If a robot's shoulder overruns its limits, this part on the swinging arm strikes a rubber-like buffer and stops it. Measured from the shoulder axis and the arm's centre line, the arm's flat face has two M10 threads at 140 mm radius, 10° to each side, and two 10 mm dowels at 148 mm, 21° to each side, which stand out 32 mm. The buffers cover radii 116 to 161 mm, from 3 to 50 mm off that face, and must be met by radial flanks 27° to each side. A crash brings 460 J within 13° of travel: 15 kN on average, and about 30 kN at the peak. Fixed parts lie inside 112 mm radius and beyond 53 mm from the face. 150 a year, indoors.

Solid steel suits a part that is struck. It is a sector between the buffers' own radii, 116 and 161 mm, spanning 54°, flame cut from 50.8 mm S355 plate. The plate's thickness covers the full height of the buffers and leaves 2 mm to the fixed parts behind, so it needs no milling. The outer corners are rounded to 12 mm.

Two dowels carry the blow sideways: 15 kN each, or 190 MPa of shear on 10 mm. The M10 screws hold the dog down against the tilt, 30 kN at 26 mm, or 0.8 kN m. Their heads are sunk 10 mm, which keeps them clear of the fixed parts.

The dowel holes are reamed 0.03 mm over size, so that the dog slips on by hand while both dowels still share the load.

CAD program (CadQuery, mm):

```python
"""J2 stop dog."""

import math
import cadquery as cq


def polar(radius, angle):
    return radius * math.cos(math.radians(angle)), radius * math.sin(math.radians(angle))


J2_DOG_DOWEL = (10, 50)
CLEARANCE = {3: 3.4, 4: 4.5, 5: 5.5, 6: 6.6, 8: 9, 10: 11}
CAP_HEAD = {3: (5.5, 2.5), 4: (7, 3), 5: (8.5, 4), 6: (10, 5), 8: (13, 6), 10: (16, 8)}  # ISO 4762: head, socket
J2_STOP_PLATE = 50.8
J2_DOG_SCREW = 10
J2_DOG_TAPS = [polar(140, 80), polar(140, 100)]
J2_DOG_DOWELS = [polar(148, 69), polar(148, 111)]
OVERSIZE_REAMER = 0.03  # a stock size, for a slip fit on a bought dowel
J2_DOG = (116, 161, 90, 54)

inner, outer, middle, span = J2_DOG
first, last = middle - span / 2, middle + span / 2

# Part of a ring
dog = (
    cq.Workplane("XY")
    .moveTo(*polar(outer, first))
    .threePointArc(polar(outer, middle), polar(outer, last))
    .lineTo(*polar(inner, last))
    .threePointArc(polar(inner, middle), polar(inner, first))
    .close()
    .extrude(J2_STOP_PLATE)
    .edges("|Z").edges(">Y").fillet(12)
)

# Screw holes and counterbores
dog = (
    dog.faces(">Z").workplane(origin=(0, 0, 0))
    .pushPoints(J2_DOG_TAPS)
    .cboreHole(CLEARANCE[J2_DOG_SCREW], CAP_HEAD[J2_DOG_SCREW][0] + 2, J2_DOG_SCREW)
)

# The dowels are pressed into the arm, and the dog slips over them.
dog = (
    dog.faces(">Z").workplane(origin=(0, 0, 0))
    .pushPoints(J2_DOG_DOWELS)
    .hole(J2_DOG_DOWEL[0] + OVERSIZE_REAMER)
)

result = dog
```
